For storage, something has to hold the two handles of a hand punch together against their opening spring.

- One handle has a lug 8.4 mm wide with a 1.9 mm cross hole. The hole's mouths widen to 3.3 mm at 45°. This hole's axis is the datum.
- The other handle is 17.2 mm thick with a half-round back. When shut, its near face is 37 mm from the datum and its back 56 mm.
- The spring pulls the handles apart with about 4 N here.
- It must come off with a slight squeeze and a push, swing back by 110°, and stay where it is put.
- It may not come loose from its lug.
- Dry indoor use, damp hands.
- Quantity: 100,000 a year.

The load is only about 4 N, so a single loop of 1.5 mm spring wire is enough. It is made on a wire former, stress relieved and blackened.

Its two ends turn inward and spring 4 mm deep into the lug's hole from each side. The bends have a 3 mm radius, which the hole's widened mouths take up. The former bends the loop further than it sits, so the ends press on the lug. That friction holds it wherever it is swung.

The legs start 11 mm apart, close to the lug. Between 26 and 32 mm from the hinge they widen to 18.4 mm, before they reach the other handle. Inside the wire that leaves 16.9 mm for a 17.2 mm handle, a pinch of 0.15 mm a side. The round bow ends 57 mm from the hinge and follows the handle's back.

The part in CadQuery (millimetres):

```python
"""Latch."""

import math

import cadquery as cq

GRIP_R = 8.6
LATCH_WIRE = 1.5
LATCH_L = 57
LATCH_JOG = (26, 32)
LATCH_R = 3
LATCH_PINCH = 0.15  # a side
LATCH_NARROW, LATCH_WIDE, LATCH_GAP = 5.5, GRIP_R + LATCH_WIRE / 2 - LATCH_PINCH, 0.2  # halves


def latch_path():
    slope = math.atan2(LATCH_WIDE - LATCH_NARROW, LATCH_JOG[1] - LATCH_JOG[0])
    setback = LATCH_R * math.tan(slope / 2)  # from a jog corner to the ends of its bend
    dx, dz = setback * math.cos(slope), setback * math.sin(slope)
    # straight runs, two points each, with a tangent bend between one and the next
    leg = [
        (0, LATCH_GAP),
        (0, LATCH_NARROW - LATCH_R),
        (LATCH_R, LATCH_NARROW),
        (LATCH_JOG[0] - setback, LATCH_NARROW),
        (LATCH_JOG[0] + dx, LATCH_NARROW + dz),
        (LATCH_JOG[1] - dx, LATCH_WIDE - dz),
        (LATCH_JOG[1] + setback, LATCH_WIDE),
        (LATCH_L - LATCH_WIDE, LATCH_WIDE),
    ]
    points = leg + [(x, -z) for x, z in reversed(leg)]
    path = cq.Workplane("XZ").moveTo(*points[0]).lineTo(*points[1])
    for bend_end, run_end in zip(points[2::2], points[3::2]):
        path = path.tangentArcPoint(bend_end, relative=False).lineTo(*run_end)
    return path.wire()


latch = (
    cq.Workplane("XY", origin=(0, 0, LATCH_GAP))
    .circle(LATCH_WIRE / 2)
    .sweep(latch_path())
)

result = latch
```
